- A raised trim panel, one each side of an instrument's front doors. It carries no load but is touched and wiped daily.
- Seat: a flat, painted steel field 114 mm wide and 767 high. No holes may be made in it.
- It should fill the field almost completely, and stand out by 6 mm or more to be seen as a relief.
- The door beside it opens until it stands over the field at 40.5 degrees. Its face is then 6.7 mm in front of the field's inner edge, and 0.85 mm further for every millimetre outboard. On the way there its heel swings at a radius of 15.7 mm, about a pivot 13 mm inboard of that edge and 14 mm in front of the field. It must not touch.
- Left and right should be the same piece.
- 300 a year, at low tooling cost.

An injection mould for a piece this long would not pay back on 300 a year. A shallow tray vacuum formed from ABS sheet needs one simple tool and a trim at the rim.

It is 112 x 765 mm and 9 deep, with a 2 mm wall. The sides lean by 5 degrees so that it leaves the tool. It is symmetrical, so one shape serves both sides.

The opened door decides the edge. With a square edge, a 9 mm relief would stand about 1 mm into the door's path. Rounding the front edge by 4.5 mm leaves about half a millimetre, which is little. The door's stop must be set with care, but it guards only the open door: the heel passes as close about two thirds of the way through the swing. The piece must be glued no nearer than 0.5 mm to the field's inner edge, and the door tried over its whole swing.

The open back leaves a flat rim all round, which is glued to the paint.

CAD program (CadQuery, mm):

```python
"""Pilaster."""

import math
import cadquery as cq

PILASTER_W = 112
PILASTER_H = 765
PILASTER_D = 9
PILASTER_T = 2


def pilaster_body(wall=0.0, below=0.0):
    grow = below * math.tan(math.radians(5)) - wall
    outline = (
        cq.Sketch()
        .rect(PILASTER_W + 2 * grow, PILASTER_H + 2 * grow)
        .vertices()
        .fillet(7 + grow)
    )
    return (
        cq.Workplane("XY", origin=(0, 0, -below))
        .placeSketch(outline)
        .extrude(PILASTER_D - wall + below, taper=5)
        .faces(">Z")
        .edges()
        .fillet(4.5 - wall)
    )


result = pilaster_body().cut(pilaster_body(PILASTER_T, 1))
```
